A toothed belt in a robot's wrist drives the gear unit that tilts the hand. This is the driven pulley; 400 are needed a year. Datum: the shoulder of the gear's input shaft, z outward; mm.

- Shaft: Ø19, ending at z 19, with a 6 × 6 × 14 key and an M6 thread for an end screw and a Ø22 washer.
- Belt: HTD 5M, 12 wide, centred on z 11. The motor's pulley has 30 teeth and a flange on the inner side only; this one must turn at three quarters of its speed.
- The housing floor is at z 2, with a Ø42 hole round the shaft; the cover is at z 28. The room has a radius of 56.
- Peak torque 9.4 N m at up to 3340 rpm, reversing.
- The belt is laid on from the cover's side.

Three quarters of the speed means 40 teeth, 62.5 mm across the tips. At the peak the belt pulls with 9.4 / 0.0318 = 296 N, so aluminium carries it and keeps the spinning mass low. The pulley is turned, grooved on the mill, broached, and anodised against belt wear.

The toothed face is 14 mm wide, from z 4 to 18, which gives the 12 mm belt 1 mm each side. The motor's pulley already guides the belt's inner edge. This one therefore has a single flange, 70 mm across and 2 mm thick, on the outside. The belt is slipped over it while the drive is slack.

A 30 mm hub passes through the housing's hole to the shoulder and holds the teeth 2 mm off the floor. The pulley ends at z 20, 1 mm past the shaft, so the washer clamps it. The key presses on the aluminium with 990 N / (8 × 2.4 mm) = 52 MPa, well below yield.

The model, in CadQuery:

```python
"""Tilt pulley. z points outward as in the brief, but the shoulder of the gear's input shaft is at z = 66 here, not at 0."""

import math
import cadquery as cq

MOTOR_SHAFT_D = 19
SHORT_KEY = (6, 6, 14)


def keyway_top(shaft_d, key):
    return shaft_d / 2 + 0.4 * key[1] + 0.3


BELT_PITCH = 5
PITCH_LINE = 0.57
DRIVEN_TEETH = 40


def pulley_radius(teeth):
    return teeth * BELT_PITCH / 2 / math.pi - PITCH_LINE


CHEEK_Y = 66
CARRIER_5_Y = 18
PULLEY_TEETH_Z, PULLEY_FLANGE, PULLEY_HUB_D, GROOVE = (22, 36), 2, 30, (3.2, 2.2)  # grooves for HTD 5M
TILT_INPUT = (66, 85)  # shoulder and end of the gear's input shaft


def bored(d, low, high):
    return [(d / 2 + 0.5, low), (d / 2, low + 0.5), (d / 2, high)]


r = pulley_radius(DRIVEN_TEETH)
low, high = (CHEEK_Y - CARRIER_5_Y + z for z in PULLEY_TEETH_Z)
outside = [
    (PULLEY_HUB_D / 2, TILT_INPUT[0]),
    (PULLEY_HUB_D / 2, low),
    (r, low),
    (r, high),
    (35, high),
    (35, high + PULLEY_FLANGE),
]
inside = bored(MOTOR_SHAFT_D, TILT_INPUT[0], high + PULLEY_FLANGE)

grooves = (
    cq.Workplane("XY", origin=(0, 0, low))
    .polarArray(r - GROOVE[1] + GROOVE[0], 0, 360, DRIVEN_TEETH)
    .slot2D(2 * GROOVE[0], GROOVE[0])
    .extrude(high - low)
)

keyway = cq.Workplane("XY", origin=(0, 0, TILT_INPUT[0])).box(
    keyway_top(MOTOR_SHAFT_D, SHORT_KEY),
    SHORT_KEY[0],
    TILT_INPUT[1] + 2 - TILT_INPUT[0],
    centered=(False, True, False),
)

pulley = (
    cq.Workplane("XZ")
    .polyline(outside + inside[::-1])
    .close()
    .revolve(360, (0, 0, 0), (0, 1, 0))
    .cut(grooves)
    .cut(keyway)
)

result = pulley
```
